Inside a robot's gas balancer, the inner end of the rod must be guided in the barrel and kept from leaving it. The gas has to pass freely, because the hollow rod is part of the gas room.

- Datum: the rod's end face. The rod is Ø70 outside, with an M56 × 2 thread 20 mm deep and an Ø50 hollow behind it.
- The honed steel barrel has an Ø80 bore. Stroke 124 mm.
- With the rod fully out, the part meets the flat end of the gland, a ring from Ø72 to Ø79, with 46 kN.
- With the rod fully in, at least 110 mm stays free beyond its end.
- Dry nitrogen at up to 230 bar, equal on both sides.
- 150 pieces a year.

Gas pressure is equal on both sides, so this is a guide and a stop and needs no seal. Phosphor bronze runs well on honed steel. It is turned from bar.

The head is Ø79.6 and 28 mm long, with 0.2 mm of clearance all round. A 20 mm stud screws into the rod. An Ø40 bore right through joins the rod's hollow to the barrel. Six Ø5 holes near the rim let gas into the ring-shaped space round the rod, and also take a pin spanner.

At the stop, 46 kN bears on about 610 mm² of the gland's end, inside the head's chamfer and less the gas holes, or 75 MPa. The same force pulls on the stud. Its weakest section is the thread relief, Ø52.8 outside and Ø40 inside: 46,000 / 933 = 49 MPa. A larger bore would thin that section for no gain in gas flow.

The part in build123d (millimetres):

```python
"""Piston. It guides the rod and stops it; the gas passes through. It is screwed in with thread locker, by a pin spanner in its gas holes."""

import math
from collections import namedtuple
from build123d import *

BARREL_BORE = 80
PISTON_LENGTH = 28
DOWN = (Align.CENTER, Align.CENTER, Align.MAX)


def polar(radius, angle):
    return radius * math.cos(math.radians(angle)), radius * math.sin(math.radians(angle))


def along_z(z, x=0, y=0, way=1):
    return Plane((x, y, z), x_dir=(1, 0, 0), z_dir=(0, 0, way))


def corners(points, closed=True):
    """Each corner as one point; with a third number, rounded to that radius (three points) or, if negative, chamfered (two)."""
    out = []
    for k, point in enumerate(points):
        here, size = Vector(*point[:2]), point[2] if len(point) > 2 else 0
        if not size or not closed and k in (0, len(points) - 1):
            out.append([here])
            continue
        back, on = ((Vector(*points[i % len(points)][:2]) - here).normalized() for i in (k - 1, k + 1))
        half = math.radians(back.get_angle(on)) / 2
        leg = size / math.tan(half) if size > 0 else -size
        crown = [here + (back + on).normalized() * (size / math.sin(half) - size)] if size > 0 else []
        out.append([here + back * leg, *crown, here + on * leg])
    return out


def outline(points, plane=Plane.XY):
    """A face inside straight lines between corners."""
    turns, edges = corners(points), []
    for turn, after in zip(turns, turns[1:] + turns[:1]):
        if len(turn) > 1:
            edges.append(Edge.make_three_point_arc(*turn) if len(turn) == 3 else Edge.make_line(*turn))
        if (after[0] - turn[-1]).length > 1e-6:
            edges.append(Edge.make_line(turn[-1], after[0]))
    return plane * Face(Wire(edges))


def turned(profile, plane=Plane.XY, mode=Mode.ADD):
    """Feature: corners (radius, height) revolved about the plane's normal."""
    half = Plane(plane.origin, x_dir=plane.x_dir, z_dir=-plane.y_dir)
    revolve(outline(profile, half), Axis(plane.origin, plane.z_dir), mode=mode)


def tube(inner, outer, start, end, plane=Plane.XY, mode=Mode.ADD):
    """Feature: a ring, or with inner = 0 a cylinder."""
    turned([(inner, start), (outer, start), (outer, end), (inner, end)], plane, mode)


Holes = namedtuple("Holes", "kind size depth places")  # kind: tap, drill, ream or sink (flat counterbore); a place's z points out of the face


def spots(plane, points):
    return [plane.location * Pos(*point) for point in points]


def bolt_circle(plane, radius, count, first=0):
    return spots(plane, [polar(radius, first + 360 * k / count) for k in range(count)])


def drilled(patterns):
    """Feature: patterns of holes."""
    for holes in patterns.values():
        with Locations(*holes.places):
            Cylinder(holes.size / 2, holes.depth, align=DOWN, mode=Mode.SUBTRACT)


def lathe_piece(outside, inside=(), holes=None):
    with BuildPart() as piece:
        turned([*outside, *(inside[::-1] or [(0, outside[-1][1]), (0, outside[0][1])])])
        drilled(holes or {})
    return piece.part


PISTON_BORE = 40
PISTON_STUD = 20
PISTON_STUD_D = 56
PISTON = ([(PISTON_STUD_D / 2 - 1.5, -PISTON_STUD), (PISTON_STUD_D / 2, 1.5 - PISTON_STUD), (PISTON_STUD_D / 2, 0),
           (BARREL_BORE / 2 - 1.2, 0), (BARREL_BORE / 2 - 0.2, 1), (BARREL_BORE / 2 - 0.2, PISTON_LENGTH - 1), (BARREL_BORE / 2 - 1.2, PISTON_LENGTH)],
          [(PISTON_BORE / 2, -PISTON_STUD), (PISTON_BORE / 2, PISTON_LENGTH)])
PISTON_GROOVE = (PISTON_STUD_D / 2 - 1.6, -4.15, 0)
PISTON_HOLES = {"gas": Holes("drill", 5, PISTON_LENGTH, bolt_circle(along_z(PISTON_LENGTH), 35.5, 6))}

with BuildPart() as piston:
    add(lathe_piece(*PISTON, PISTON_HOLES))
    tube(PISTON_GROOVE[0], 60, *PISTON_GROOVE[1:], mode=Mode.SUBTRACT)

result = piston.part
```
